- Sits between two spacers above and a rail hanger below, passes on their screws' clamping force, and lies over the deck clamp beside the hanger.
- Datum: middle of the hanger's flat top; x runs along the rail toward the deck clamp.
- Hanger top: 12.7 mm in x, 38 mm across, with M5 threads at x = 0, y = ±13 mm.
- Two spacers, 10 mm outside and 5.3 mm inside, stand over those threads. Each screw is tightened to about 6 kN.
- Deck clamp: its top is level with the hanger's, from x = 7 to 29 mm and 40 mm across.
- Screw heads stand on that clamp: 8.5 mm across at (22, ±13), and 7 mm across at (11.5, 13). They must stay free.
- Needed: 240 a year.

Everything here lies on one level, so a flat plate is enough. It is laser-cut from 3 mm 7075, 56 x 44 mm with 6 mm corners, and covers hanger and clamp together.

Under a 10 mm spacer, 6 kN press on a ring of 55 mm², or about 110 MPa. Hard 7075 takes that without a dent, so the screws keep their tension, and the thickness spreads the force before it reaches the hanger.

Two 5.5 mm holes pass the hanger's screws. Two of 9 mm and one of 7.5 mm go round the heads on the clamp, so the plate lies flat on both pieces. The narrowest web, between two of these wells, is 2.2 mm; it carries no screw load. At the other end of the rail the plate is simply turned round.

The model, in CadQuery:

```python
"""Clamp cap. The origin is the middle of its underside; the brief's datum, the middle of the hanger's top, lies at x = -14."""

import cadquery as cq

PLATE = 3.04
CLEAR = {2.5: 2.9, 3: 3.4, 4: 4.5, 5: 5.5, 6: 6.6, 8: 9}
CAP_X, RAIL_HANGER_X, CLAMP_X, CLAMP_PITCH = 117, 103, 121, 26
CLAMP_CAP = (56, 44)
RAIL_HOLES, CLAMP_HOLES = ([(u, s * CLAMP_PITCH / 2) for s in (-1, 1)] for u in (0, 4))
PINCH, PINCH_WELL, CLAMP_WELL = (-6.5, CLAMP_PITCH / 2), 7.5, 9


cap = (
    cq.Workplane("XY")
    .box(*CLAMP_CAP, PLATE, centered=(True, True, False))
    .edges("|Z")
    .fillet(6)
    .faces(">Z")
    .workplane(origin=(0, 0, PLATE))
    .pushPoints([(RAIL_HANGER_X - CAP_X, y) for _, y in RAIL_HOLES])
    .hole(CLEAR[5])
    .pushPoints([(CLAMP_X - CAP_X + u, y) for u, y in CLAMP_HOLES])
    .hole(CLAMP_WELL)
    .pushPoints([(CLAMP_X - CAP_X + PINCH[0], PINCH[1])])
    .hole(PINCH_WELL)
)

result = cap
```
